On a strap tensioner this front end pushes against the crimp seal while the strap is drawn back through it. Datum: x back from its tip, z up from the load, y across; strap enters from -y.

- Pass one layer of strap, up to 32 x 0.9 mm, slid in sideways; its inner edge runs at y -4.
- Stop seals 2 mm high or more; push 3.8 kN rearward at the tip, y -19.
- Clear the lower strand and its folded end, 1.8 mm together, under the tip.
- Butt on the frame's face through x 38.5, z 35, which leans 10°, its foot rearward. Two M5 tapped holes lie 5 mm down that face, at y -6.5 and -23.
- Behind the face the frame overhangs at z 17.9, and its wall, y -3 to 7, runs on rearward, down to z 0. Its anvil starts at x 66.5 and meets the wall in an 18 mm inside radius.
- Rubs on strap and scale, outdoors; 3,000 a year.

The slot decides this piece. At 1.4 mm high it gives 0.9 strap 0.5 mm of room and keeps a 2 mm seal out. Such a thin slot is hard to cast, so the tip is cast shut and slit afterwards with a 125 mm saw. That needs the slot open on one side, as the strap does too.

It is investment cast in 42CrMo4 and hardened to 48 HRC against rubbing. Behind its mouth the throat opens upward toward the wheel. The upper jaw is bevelled on the open side, and the lower jaw reaches 7 mm further out, so the strap can be laid on it and pushed in.

The sole rises to 3.8 mm at the tip, which clears the folded strap and leaves a jaw 1.9 mm thick there.

Most of the push goes straight into the leaning face. Because it acts low down, a tongue reaches under the frame's overhang, 0.4 mm clear, and limits tipping. The screw heads sit in counterbores.

CAD program (CadQuery, mm):

```python
"""Nose."""

import math
import cadquery as cq

END_PLAY = 0.4
WALL = (-3, 7)
CORNER_R = 0.6
ANVIL_X = 66.5
JAW_Y = -45
GUSSET_R = 18
SEAT_X, SEAT_Z, SEAT_LEAN, TONGUE_TOP = 38.5, 35, 10, 17.5
NOSE_FAR, NOSE_NEAR, JAW_GAP, SLOT_Z, SLOT_H, BED_ANGLE = 9, -38, 0.7, 5.7, 1.4, 2.5
GUIDE_Y, SAW_D, MOUTH = -4, 125, 10  # the strap's inner edge runs along the back of the throat
NOSE_SCREWS = (-6.5, -23)
SCREW_DOWN = 5
SCREW_GRIP = 6
COUNTERBORE_D = 9.525
CLEAR_D = 5.5
GUSSET = (ANVIL_X - GUSSET_R, WALL[0] + 0.5 - GUSSET_R)
LEAN, TILT = math.radians(SEAT_LEAN), math.radians(BED_ANGLE)
SEAT = cq.Plane(origin=(SEAT_X, 0, SEAT_Z), xDir=(0, 1, 0), normal=(-math.cos(LEAN), 0, -math.sin(LEAN)))
BED = cq.Plane(origin=(0, 0, SLOT_Z), xDir=(math.cos(TILT), 0, math.sin(TILT)), normal=(-math.sin(TILT), 0, math.cos(TILT)))


def seat_x(z):
    return SEAT_X + (SEAT_Z - z) * math.tan(LEAN)


def outline(workplane, *circles):
    """The wire of a belt, run anticlockwise round circles (x, y, radius): a negative radius is hollow, none a corner."""
    circles = [(*c, 0)[:3] for c in circles]
    spans = []
    for (ax, ay, ra), (bx, by, rb) in zip(circles, circles[1:] + circles[:1]):
        length = math.hypot(bx - ax, by - ay)
        out = math.atan2(by - ay, bx - ax) + math.asin((ra - rb) / length) - math.pi / 2
        u, v = math.cos(out), math.sin(out)
        spans.append(((ax + u * ra, ay + v * ra), (bx + u * rb, by + v * rb)))
    belt = workplane.moveTo(*spans[0][0])
    for (_, end), (start, _) in zip(spans, spans[1:] + spans[:1]):
        belt = belt.lineTo(*end)
        if math.dist(end, start) > 1e-6:
            belt = belt.tangentArcPoint(start, relative=False)
    return belt.close()


def slab(circles, near, far):
    """A side profile between two faces across the tool."""
    return outline(cq.Workplane("XZ", origin=(0, far, 0)), *circles).extrude(far - near)


def trim(body, origin, normal):
    """The part of a body on the side of a plane that the normal points to."""
    return body.intersect(cq.Workplane(cq.Plane(origin=origin, normal=normal)).rect(300, 300).extrude(300))


def bed(x, above=0):
    """A point on the strap's bed, or above it."""
    return x, SLOT_Z + above + x * math.tan(TILT)


def nose_casting():
    # Body and upper jaw, with a tongue under the frame's seat
    nose = slab([(0, 0), (seat_x(0), 0), (SEAT_X, SEAT_Z), (35, SEAT_Z - 1, 1), (18, 30, -13), (22, -13, 30), (2.5, 9, 2.5)], NOSE_NEAR, NOSE_FAR)
    nose = trim(nose, (0, NOSE_FAR, 0), (WALL[1] - NOSE_FAR, -SEAT_X, 0))
    nose = trim(nose, (0, NOSE_NEAR, TONGUE_TOP), (0, 3, -1))
    nose = trim(nose, (0, NOSE_NEAR + 3, 0), (1, 9, 0))
    # Round the ends of the faces that look up
    nose = nose.faces().filter(lambda face: face.normalAt().z > 0.35).edges("not |Y").fillet(0.8)
    nose = nose.union(slab([(40, 12), (62, 12), (61, TONGUE_TOP - 1, 1), (40, TONGUE_TOP)], NOSE_NEAR, GUIDE_Y - 1))

    # Lower jaw, bevelled where the strap comes in
    jaw = slab([(0, 0), (ANVIL_X, 0), bed(ANVIL_X), bed(0)], JAW_Y, 0)
    jaw = trim(jaw, (0, JAW_Y + 6, SLOT_Z), cq.Vector(0, 1, 0) - BED.zDir * 6)
    plan = outline(
        cq.Workplane("XY"),
        (0, JAW_Y),
        (ANVIL_X - JAW_GAP, JAW_Y),
        (*GUSSET, GUSSET_R - JAW_GAP - 0.2),
        (0, WALL[0] - END_PLAY),
    ).extrude(10)
    nose = nose.union(jaw.intersect(plan))
    nose = trim(nose, (0, 0, 3.8), (1, 0, 20))

    # The throat opens toward the wheel; behind its mouth it starts with a step
    throat = slab([bed(MOUTH), bed(ANVIL_X), (ANVIL_X, 14.5), (24, -7.5, 20), bed(MOUTH, 3.5)], JAW_Y - 2, GUIDE_Y)
    nose = nose.cut(throat.faces("|Y").edges().fillet(CORNER_R))

    # The upper jaw is bevelled over the open side of the mouth
    flare = [(JAW_Y, 3, 5.5), (NOSE_NEAR + 10, SLOT_H, SLOT_H)]
    sections = [
        cq.Wire.makePolygon(
            [cq.Vector(x, y, z) for x, z in (bed(-1), bed(MOUTH + 1), bed(MOUTH + 1, back), bed(-1, tip))],
            close=True,
        )
        for y, tip, back in flare
    ]
    return nose.cut(cq.Workplane(obj=cq.Solid.makeLoft(sections)))


strap_slot = cq.Workplane(BED).center(0, -SAW_D / 2).circle(SAW_D / 2).extrude(SLOT_H)  # takes 32 x 0.9 strap

nose = nose_casting().cut(strap_slot)
nose = (
    nose.copyWorkplane(cq.Workplane(SEAT).workplane(offset=SCREW_GRIP + 10))
    .pushPoints([(y, SCREW_DOWN) for y in NOSE_SCREWS])
    .cboreHole(CLEAR_D, COUNTERBORE_D, 10, 20)
)

result = nose
```
